This part forms the front and both sides of a welding positioner's column, 530 mm wide and 340 mm deep, and carries 29.4 kN that hangs 310 mm ahead of its front face, passed on by a 518 mm wide plate behind the front. Measured from the floor and the centre plane, it stands on two 130 mm wide legs centred at 265 mm each side with tops at 172 mm, closes the gap between them down to 112 mm, and follows a roof at 1,200 mm that slopes at 45 degrees over the last 100 mm of depth; at 980 mm a 290 mm bearing flange passes through the front, flanked at 197 mm each side by 88 mm air outlets whose screens have M4 screws on an 82.5 mm square. An insulated terminal with a 17.6 mm collar crosses the right side 162 mm behind the front, 311 mm up; 25 are needed a year, for a dusty welding shop.

One piece of 6 mm S235, cut by laser and bent twice, gives three walls with no weld at the front corners. About the middle of its depth the load's moment is 29.4 kN × 480 mm = 14.1 kN m. The two sides alone have 2 × 6 × 340²/6 = 231 cm³, so they see 61 MPa from bending. The load's direct push adds 29.4 kN / (2 × 6 × 340 mm²) = 7 MPa, which makes 68 MPa at their front edges.

The lower corners are notched at 172 mm. The sides then stand on the legs, while the front runs on down between them.

The flange hole is 293 mm, 1.5 mm clear all round, and leaves 6.5 mm of metal to each outlet. The outlets end 10 mm short of the bends. The screens' M4 threads are cut straight into the sheet, and the terminal's hole is 18 mm. Inside bend radius is 8 mm.

CAD program (CadQuery, mm):

```python
"""Front shell."""

import cadquery as cq

AXIS_Z = 980
COLUMN_W, COLUMN_D, COLUMN_TOP, SLOPE = 530, 340, 1200, 100
WALL, WALL_BEND = 6, 8
LEG_W = 130
LEG_H = 60
LEG_X = 265
FOOT_H = 100
BRACKET_T = 12
LEG_Z = FOOT_H + BRACKET_T
LEG_TOP = LEG_Z + LEG_H
OUTLETS, OUTLET_D = [(-197, 0), (197, 0)], 88  # the air leaves the column here
SCREEN_HOLES = [(x, y) for x in (-41.25, 41.25) for y in (-41.25, 41.25)]
RETURN_Y = 162
RETURN_Z = 311
FLANGE_D = 290
BUSH_HOLE = 18


def shifted(at, places):
    return [(at[0] + u, at[1] + v) for u, v in places]


SIDE_LINE = [(COLUMN_D, LEG_Z), (COLUMN_D, COLUMN_TOP - SLOPE), (COLUMN_D - SLOPE, COLUMN_TOP)]
SCREEN_SCREWS = [p for at in OUTLETS for p in shifted(at, SCREEN_HOLES)]

half = COLUMN_W / 2

inside = (
    cq.Workplane("XY", origin=(0, WALL, 0))
    .box(COLUMN_W - 2 * WALL, COLUMN_D, COLUMN_TOP, centered=(True, False, False))
    .edges("|Z and <Y")
    .fillet(WALL_BEND)
)
side = (
    cq.Workplane("YZ")
    .polyline([(-1, LEG_Z), *SIDE_LINE, (-1, COLUMN_TOP)])
    .close()
    .extrude(COLUMN_W, both=True)
    .faces(">(0, 1, 1)")
    .edges("|X")
    .fillet(WALL + WALL_BEND)
)
legs = (
    cq.Workplane("XY")
    .pushPoints([(-LEG_X, 0), (LEG_X, 0)])
    .box(LEG_W, 3 * COLUMN_D, LEG_TOP, centered=(True, True, False))
)
front_holes = (
    cq.Workplane("XZ", origin=(0, 0, AXIS_Z))
    .circle(FLANGE_D / 2 + 1.5)
    .pushPoints(OUTLETS)
    .circle(OUTLET_D / 2)
    .pushPoints(SCREEN_SCREWS)
    .circle(4 / 2)
    .extrude(-WALL)
)
bush_hole = (
    cq.Workplane("YZ", origin=(half, RETURN_Y, RETURN_Z))
    .circle(BUSH_HOLE / 2)
    .extrude(-WALL)
)

result = (
    cq.Workplane("XY")
    .box(COLUMN_W, COLUMN_D, COLUMN_TOP, centered=(True, False, False))
    .edges("|Z and <Y")
    .fillet(WALL + WALL_BEND)
    .cut(inside)
    .intersect(side)
    .cut(legs)
    .cut(front_holes)
    .cut(bush_hole)
)
```
